Design the white plate that covers the outside of a humanoid's left hip joint and swings with the thigh. Heights count down from the hip's pitch axis, widths from the robot's midplane. The thigh shell that it is fixed to has its outer face at about 189 to 196 mm. The back of the thigh is a separate shell, screwed on, which begins about 20 mm behind the axis at the plate's lower edge; it must still come off, so keep glue away from it. A soft flap hangs from the pelvis and must pass behind the plate's upper part: keep free everything within 201 mm down to a height of 55 mm below the axis, narrowing to 194 mm at 80 mm below. The thigh swings 20° back, 70° forward and 20° sideways. Hands hang close by, so stay within 225 mm. It has to cover from about 25 to 220 mm below the axis. Only light knocks act on it. 20 are needed a year.

A shallow bowl does this: closed outside, open towards the leg. I sinter it in PA12 and paint it.

The outline is a rounded nine-sided shape, about 145 mm wide and 199 mm high. Its face lies 215 mm from the midplane, and the last 10 mm slope inward all round, so a hand that brushes the face slides off.

Behind, the plate is cut to the thigh's surface with 0.2 mm for glue, and it is bonded to the shell there, along its front and lower rim. On the lower rim the glue stops 15 mm behind the axis, short of the back shell. At the back the thigh slopes away: a rim that ended at 178 mm would stand up to 13 mm off it, and a fingertip could catch behind it. So the back rim reaches in to 162 mm, which leaves a gap of less than 3 mm, and no glue goes there. From 80 to 140 mm below the axis it ends at 167 mm, to keep clear of the back shell's upper screw, whose 6.2 mm hole lies at 162 mm; the thigh is wider there, so the gap stays as small. The back rim reaches about 33 mm round the back shell, so that shell comes off about 35 mm towards the other leg first, and then backward. After the first 3 mm its foot must be tilted back about 6 mm, or its outer edge catches on the thigh's frame; the thighs stand 62 mm apart, which leaves room for it. Screws would have shown on the face.

The inside is hollowed. The face is 3.5 mm thick, and 2.5 mm where a shallow panel is sunk into it. The rim is up to 7 mm thick, which gives the glue some width.

The upper part is cut away from behind along the given line, so the flap can slide through. At the upper back edge this leaves a slot over 15 mm wide, which must stay open. A fingertip can still get in there and be nipped as the leg swings out, so the manual must warn to keep hands off the hip while the drives are on.

The model, in CadQuery:

```python
"""Left hip plate, in the standing robot's frame: x from the midplane to its left, y to the back, z up from the floor. The hip's pitch axis lies at y = -5, z = 870."""

import math
import cadquery as cq

WALL = 2.5
BOND = 0.2  # glue line between two layers
FAR = 400


def even_rows(rows, step):
    """Rows at even steps, on curves that pass through the given ones and never overshoot them."""
    runs = [math.hypot(b[0] - a[0], sum(abs(v - u) for u, v in zip(a[1:5], b[1:5])) / 4) for a, b in zip(rows, rows[1:])]
    rates = [[(v - u) / h for u, v in zip(a, b)] for a, b, h in zip(rows, rows[1:], runs)]
    slopes = [rates[0], *([2 * p * q / (p + q) if p * q > 0 else 0 for p, q in zip(a, b)] for a, b in zip(rates, rates[1:])), rates[-1]]
    starts = [sum(runs[:k]) for k in range(len(runs) + 1)]
    count, out = max(round(sum(runs) / step), 3), []
    for i in range(count + 1):
        at = i * starts[-1] / count
        k = max(j for j in range(len(runs)) if starts[j] <= at)
        t, h = (at - starts[k]) / runs[k], runs[k]
        out.append([(1 + 2 * t) * (1 - t) ** 2 * a + t * (1 - t) ** 2 * h * p + t * t * (3 - 2 * t) * b + t * t * (t - 1) * h * q
                    for a, b, p, q in zip(rows[k], rows[k + 1], slopes[k], slopes[k + 1])])
    return out


def inset_rows(rows, inset):
    """The rows of the surface that lies inset under the skin; it runs a little past the skin's open ends."""
    out, last = [], len(rows) - 1
    for k, row in enumerate(rows):
        below, above = rows[max(k - 1, 0)], rows[min(k + 1, last)]
        flares = [s * (above[i] - below[i]) / (above[0] - below[0]) for i, s in zip(range(1, 5), (-1, 1, -1, 1))]
        rise = inset * math.sin(math.atan(sum(flares) / 4))
        if k in (0, last):
            rise = inset * (0.2 if k else -0.2)
        edges = [row[i] + s * (flare * rise - inset * math.hypot(1, flare)) for i, s, flare in zip(range(1, 5), (-1, 1, -1, 1), flares)]
        out.append((row[0] + rise, *edges, *(v - 0.58 * inset for v in row[5:])))
    return out


def rounded_outline(points, radius):
    sharp = cq.Wire.makePolygon([cq.Vector(*p) for p in points], close=True)
    return sharp.fillet2D(radius, sharp.Vertices())


def facet_section(row, inset):
    z, x0, x1, y0, y1, a, b = row
    r, back = 9 - inset, 0.9 * min(a, b)
    points = [(x0 + a, y0), (x1 - a, y0), (x1, y0 + b), (x1, y1 - back), (x1 - back, y1), (x0 + back, y1), (x0, y1 - back), (x0, y0 + b)]
    return rounded_outline([(x, y, z) for x, y in points], r)


def body(rows, step, inset=0):
    return cq.Solid.makeLoft([facet_section(row, inset) for row in inset_rows(even_rows(rows, step), inset)])


THIGH_SKIN = [(545, 73, 181, -130, 16, 22, 22), (580, 64, 183, -127, 24, 27, 26), (625, 49, 187, -123, 36, 33, 32), (680, 36, 193, -118, 50, 41, 37),
              (760, 31, 196, -108, 68, 45, 38), (830, 32, 192, -97, 72, 50, 42), (880, 35, 180, -88, 68, 54, 44)]
THIGH_STEP = 45
HIP_PLATE = [(-70, 668), (-30, 648), (26, 654), (62, 694), (68, 790), (46, 834), (-4, 848), (-50, 834), (-78, 780)]
HIP_PLATE_X, HIP_PLATE_EDGE = 215, 10


def shrunk(outline, by):
    my, mz = (sum(values) / len(outline) for values in zip(*outline))
    out = []
    for y, z in outline:
        scale = 1 - by / math.hypot(y - my, z - mz)
        out.append((my + (y - my) * scale, mz + (z - mz) * scale))
    return out


def rims(*levels):
    return cq.Solid.makeLoft([rounded_outline([(x, y, z) for y, z in shrunk(HIP_PLATE, by)], 16) for x, by in levels], True)


# the hip flap passes behind it; below that, the back shell's upper screw stays free
flap_room = (
    cq.Workplane("XZ")
    .polyline([(150, 730), (167, 730), (167, 790), (194, 790), (201, 815), (201, 860), (150, 860)])
    .close()
    .extrude(FAR, both=True)
)

result = (
    cq.Workplane(obj=rims((162, 0), (HIP_PLATE_X - HIP_PLATE_EDGE, 0), (HIP_PLATE_X, HIP_PLATE_EDGE)))  # deep enough to reach the thigh where it slopes away at the back
    .cut(body(THIGH_SKIN, THIGH_STEP, -BOND))
    .cut(rims((150, 7), (HIP_PLATE_X - HIP_PLATE_EDGE - 1, 7), (HIP_PLATE_X - WALL - 1, 12)))
    .cut(rims((HIP_PLATE_X - 1, 20), (HIP_PLATE_X + 1, 19)))
    .cut(flap_room)
)
```
